Innermost rib of a drone's wing, one on each side, 40 a year. Datum: the spar's axis, in mm.

- The spar is a square tube, 25.4 across, passing straight through.
- Wing section here: chord 294, nose 97 ahead of the datum. The skins are 0.8 thick, and about 39 apart inside at the spar. The section shrinks slowly outboard.
- A rear spar has its front face 126 aft of the datum.
- A metal mounting plate is glued to the rib's inboard face.
- An electrical connector, 11.8 across, passes through 27 aft of the datum and level with it.
- The rib holds the skins to shape and brings the air load of its bay, about 55 N at 4 g, into the spar.
- All joints are glued. Foam fills the wing outboard of it.

With 55 N to carry, the rib is sized by handling and glue area more than by strength. Birch plywood 4 mm thick gives about 400 mm² of glue round the spar, so the shear there is only 0.14 MPa. Laser cutting follows the wing section directly from its outline, without a tool.

The edge stays square to the faces, while the wing tapers. The rib is therefore cut to the smaller section at its outboard face, less skin and glue. Cut to the inboard one, it would lift the skins along one edge.

The spar's hole is 25.6 mm square, 0.1 mm free on each side for adhesive. About 10 mm of wood stays above it and nearly 4 mm below, so the rib slides on as one closed piece.

A 12 mm hole passes the connector. Behind it is a window of 44 × 14 mm. The tail end is cut upright and butts against the rear spar.

CAD program (CadQuery, mm):

```python
"""Root rib. X points aft and Y up; the spar's axis, the brief's datum, lies at X = 645, Y = 64.2."""

import math
import cadquery as cq

BOND = 0.1  # epoxy line between shells, frames and ribs
WING = [(68, 548, 294), (750, 585, 223)]
WING_Z, SKIN_T, SKIN_CORNER, HINGE_AT = 59, 0.8, 2.4, 80
FOIL_X = (0, 0.5, 1.25, 2.5, 5, 10, 20, 30, 40, 50, 60, 70, 80)  # per cent of the chord
FOIL = {1: (0, 1.5, 2.4, 3.5, 5.0, 7.0, 9.1, 9.8, 9.5, 8.6, 7.1, 5.3, 3.2), -1: (0, 1.3, 2.0, 2.7, 3.4, 3.95, 4.2, 4.2, 4.1, 3.9, 3.55, 3.1, 2.6)}
SPAR_X = 645
SPAR_Z = 64.2
SPAR = 25.4
REAR_SPAR_AT = 77
REAR_SPAR_T = 3
RIB_T = 4
LEAD_X = 672
LEAD_Z = 64
LEAD_HOLE = 12


def blend(table, x):
    """The row of a table at x, on curves that pass through its rows and never overshoot them."""
    xs = [r[0] for r in table]
    k = min(max(sum(v <= x for v in xs) - 1, 0), len(xs) - 2)
    rate = lambda i: [(b - a) / (xs[i + 1] - xs[i]) for a, b in zip(table[i], table[i + 1])]
    slope = lambda i: [2 * p * q / (p + q) if p * q > 0 else 0 for p, q in zip(rate(max(i - 1, 0)), rate(min(i, len(xs) - 2)))]
    h = xs[k + 1] - xs[k]
    t = (x - xs[k]) / h
    return [(1 + 2 * t) * (1 - t) ** 2 * a + t * (1 - t) ** 2 * h * p + t * t * (3 - 2 * t) * b + t * t * (t - 1) * h * q
            for a, b, p, q in zip(table[k], table[k + 1], slope(k), slope(k + 1))]


def shifted(points, by):
    """A curve moved to its left by a wall's thickness."""
    out = []
    for k, (u, v) in enumerate(points):
        (a, b), (c, d) = points[max(k - 1, 0)], points[min(k + 1, len(points) - 1)]
        step = by / math.hypot(c - a, d - b)
        out.append((u - (d - b) * step, v + (c - a) * step))
    return out


def chord(y):
    """Leading edge and chord at a station."""
    (y0, *a), (y1, *b) = WING
    return [p + (q - p) * (y - y0) / (y1 - y0) for p, q in zip(a, b)]


def foil(y, face, inset=0):
    """The upper (1) or lower (-1) surface at a station as (x, z) points from the nose to the rear corner."""
    nose, c = chord(y)
    table = [(math.sqrt(x), z) for x, z in zip(FOIL_X, FOIL[face])]
    fine = shifted([(nose + c * u * u / 100, c * blend(table, u)[1] / 100) for u in (table[-1][0] * k / 160 for k in range(161))], -inset)
    points = [(nose + inset, 0), *fine[8:-1:8], (nose + c * HINGE_AT / 100 - inset, fine[-1][1] + 0.1 * inset)]
    # the surface stops short of the hinge, where the skin's corner begins
    (a, b), (u, v) = points[-2:]
    step = 0.75 * (SKIN_CORNER - inset) / math.hypot(a - u, b - v)
    points[-1] = (u + (a - u) * step, v + (b - v) * step)
    return [(x, WING_Z + face * z) for x, z in points]


def rear_spar_x(y):
    nose, c = chord(y)
    return nose + c * REAR_SPAR_AT / 100 - REAR_SPAR_T / 2


station = WING[0][0] + RIB_T
upper = foil(station, 1, SKIN_T + BOND)
lower = foil(station, -1, SKIN_T + BOND)[::-1]
knots = list(range(len(upper)))
x1 = rear_spar_x(station) - REAR_SPAR_T / 2 - 0.1

# wing section, ending at the rear spar
rib = (
    cq.Workplane("XY")
    .spline(upper, parameters=knots)
    .lineTo(*lower[0])
    .spline(lower, parameters=knots)
    .close()
    .extrude(RIB_T)
    .intersect(cq.Workplane("XY").box(x1, 200, RIB_T, centered=False))
)

spar_hole = cq.Workplane("XY").center(SPAR_X, SPAR_Z).rect(SPAR + 0.2, SPAR + 0.2).extrude(RIB_T)
window = cq.Workplane("XY").center(712, 65).rect(44, 14).extrude(RIB_T).edges("|Z").fillet(6)
lead_hole = cq.Workplane("XY").center(LEAD_X, LEAD_Z).circle(LEAD_HOLE / 2).extrude(RIB_T)

result = rib.cut(spar_hole).cut(window).cut(lead_hole)
```
